This part turns a leaf-sprung wiper across a camera window. It joins the drive shaft to the leaf spring that carries the blade.

From the shaft's axis and the window's face:
- shaft 6 mm across, standing 10 mm out, with a flat 0.5 mm deep from 2 mm up;
- a bush round the shaft, 13 mm across and 1.5 high, which must not be touched;
- leaf spring 7 mm wide, seated 9.35 mm above the face, with M3 screws 14 and 24 mm from the axis; it bends 30 mm out and must be free there;
- blade centred 66 mm out;
- the drive can stall at 2 N m if the blade freezes down.

It works in rain and frost, and must come off with a hex key. 150 a year.

The leaf's seat fixes the top at 9.35 mm. Plate of 6.35 mm puts the underside at 3 mm, clear of the bush by 1.5, so the arm is a flat profile that a laser can cut from 6061.

A round hub of 18 mm surrounds the reamed 6 mm bore. A set screw from its side bears on the shaft's flat, so a stalled drive does not rely on friction alone. The stem is 7 mm wide, like the leaf, and stops at 29 mm, just short of the bend.

With the blade frozen, the stem bends most at its inner screw hole: 2 × (1 − 14/66) = 1.6 N m. With the 3 mm hole taken out the section modulus is 48 mm³, which gives 33 MPa. Fillets of 6 mm lead the stem into the hub. The leaf's screws are tapped straight into the plate, with no nuts to lose.

The part in CadQuery (millimetres):

```python
"""Wiper arm. It points along -x."""

import cadquery as cq

T_DECK = 6.35
WIPER_W = 7
WIPER_Z = 3
WIPER_STUB = 29
LEAF_SCREWS = (14, 24)

stub = (
    cq.Workplane("XY", origin=(-WIPER_STUB / 2, 0, WIPER_Z))
    .rect(WIPER_STUB, WIPER_W)
    .extrude(T_DECK)
    .edges("|Z and <X")
    .fillet(1)
)

arm = (
    cq.Workplane("XY", origin=(0, 0, WIPER_Z))
    .circle(9)
    .extrude(T_DECK)
    .union(stub)
    .edges("|Z")
    .edges(cq.selectors.BoxSelector((-10, -9, WIPER_Z), (-5, 9, WIPER_Z + T_DECK)))
    .fillet(6)
    .faces(">Z")
    .workplane(origin=(0, 0, 0))
    .hole(6)
    .pushPoints([(-x, 0) for x in LEAF_SCREWS])
    .hole(3)
)

set_screw = cq.Workplane("XZ", origin=(0, 9, WIPER_Z + T_DECK / 2)).circle(3 / 2).extrude(9)

result = arm.cut(set_screw)
```
